- Closes the rear of a tailstock and holds its feed screw lengthwise while a hand turns it.
- Yearly need: 500.
- Datum: the tailstock body's rear face, 44 mm wide and 50 high, with the axis in its middle.
- Body: a 25 mm bore on the axis; four M3 threads on a 32 mm circle, straight above, below and beside it.
- Feed screw: 14.92 mm journal. Its 20 mm collar has its rear face 1 mm ahead of the datum, with a bronze washer 21 mm across and 1 mm thick behind it.
- A second washer, 24 mm across, turns with the handwheel; its front face is 9.15 mm behind the datum.
- The quill's rear end comes back to 4.5 mm ahead of the datum.
- Load: 500 N of thrust, backward through the collar.
- The journal needs a few drops of oil now and then, from above, with everything assembled. Dusty surroundings.

This is a flanged bearing, centred on the quill's bore. I turn spigot and bore in one chucking, so that the screw runs in line with the quill, and then drill it. Aluminium will do as the bearing, since the screw only turns by hand and is oiled.

The flange is 40 mm across and 9 mm thick, which leaves 0.15 mm of end play between the washers. The spigot is 24.98 mm and 4 mm long, 0.5 mm short of the quill at its rearmost. A 22 mm recess inside it takes the collar and the front washer, whose seat is level with the tailstock's face.

Thrust pulls on the four M3 screws: 125 N each, or 125 / 5 mm² = 25 MPa. Their heads are sunk 5 mm, and the counterbores begin 13 mm from the axis, outside the turning 24 mm washer.

The oil hole enters at 45° above the horizontal, between two screws. It is 5 mm wide for the oiler's tip, then 2 mm down to the journal. Left open, it would let dust fall into the bearing, so I have a felt plug, 6 mm across and 3 mm long, pressed to the bottom of the 5 mm part: oil soaks through, dust stays out, and 2 mm of depth is left for the tip.

The part in build123d (millimetres):

```python
"""Retainer. z runs from the tailstock's rear face toward the quill; when mounted, -x points up."""

from math import cos, radians, sin
from build123d import *

CLEAR = {3: 3.4, 4: 4.5, 5: 5.5, 6: 6.6, 8: 9}
COUNTERBORE = {3: 6, 4: 8, 5: 10, 6: 11, 8: 14}
SNUG = 0.02
QUILL_D = 25
RETAINER_D, RETAINER_T, RETAINER_SPIGOT, JOURNAL_D = 40, 9, 4, 15
RETAINER_CIRCLE, RETAINER_SINK = 32, 5  # four M3
OIL_HOLE, OIL_WAY, OIL_ANGLE = 5, 2, 225  # a felt plug, 6 x 3, at the bottom of the wide part keeps dust out
THRUST_D = 21


def polar(r, angle):
    return r * cos(radians(angle)), r * sin(radians(angle))


def circle_of(d, n, start=0):
    return [polar(d / 2, start + k * 360 / n) for k in range(n)]


def steps(z, *rows, bore=False, c=0.5, sharp=None):
    """Half outline (r, z) of a stepped shaft or bore from z on; rows are (diameter, end). Outer corners are chamfered by c, but for one diameter."""
    way, points = (-1 if bore else 1), []
    for k, (d, end) in enumerate(rows):
        before, after = (rows[j][0] if 0 <= j < len(rows) else d - 9 * way for j in (k - 1, k + 1))
        points += [(d / 2 - way * c, z), (d / 2, z + c)] if way * (d - before) > 2 * c and d != sharp else [(d / 2, z)]
        points += [(d / 2, end - c), (d / 2 - way * c, end)] if way * (d - after) > 2 * c and d != sharp else [(d / 2, end)]
        z = end
    return points


def section(outside, inside=None):
    """The face to revolve about z, between an outside and a bore."""
    inside = inside or [(0, z) for r, z in (outside[0], outside[-1]) if r]
    with BuildSketch(Plane.XZ) as half:
        Polygon(*outside, *inside[::-1], align=None)
    return half.sketch


def from_below(z, places=((0, 0),)):
    """Places for holes into a face at z that looks down."""
    return [Location((x, y, z), (180, 0, 0)) for x, y in places]


def sunk(d, sink):
    CounterBoreHole(CLEAR[d] / 2, COUNTERBORE[d] / 2, sink)


RETAINER_OUTSIDE = steps(-RETAINER_T, (RETAINER_D, 0), (QUILL_D - SNUG, RETAINER_SPIGOT))
RETAINER_INSIDE = steps(-RETAINER_T, (JOURNAL_D, 0), (THRUST_D + 1, RETAINER_SPIGOT), bore=True, c=0.3)

with BuildPart() as retainer:
    revolve(section(RETAINER_OUTSIDE, RETAINER_INSIDE), Axis.Z)
    with Locations(from_below(-RETAINER_T, circle_of(RETAINER_CIRCLE, 4))):
        sunk(3, RETAINER_SINK)
    with Locations(Plane((0, 0, -RETAINER_T / 2), z_dir=polar(1, OIL_ANGLE)).offset(RETAINER_D / 2)):
        CounterBoreHole(OIL_WAY / 2, OIL_HOLE / 2, OIL_HOLE, RETAINER_D / 2)

result = retainer.part
```
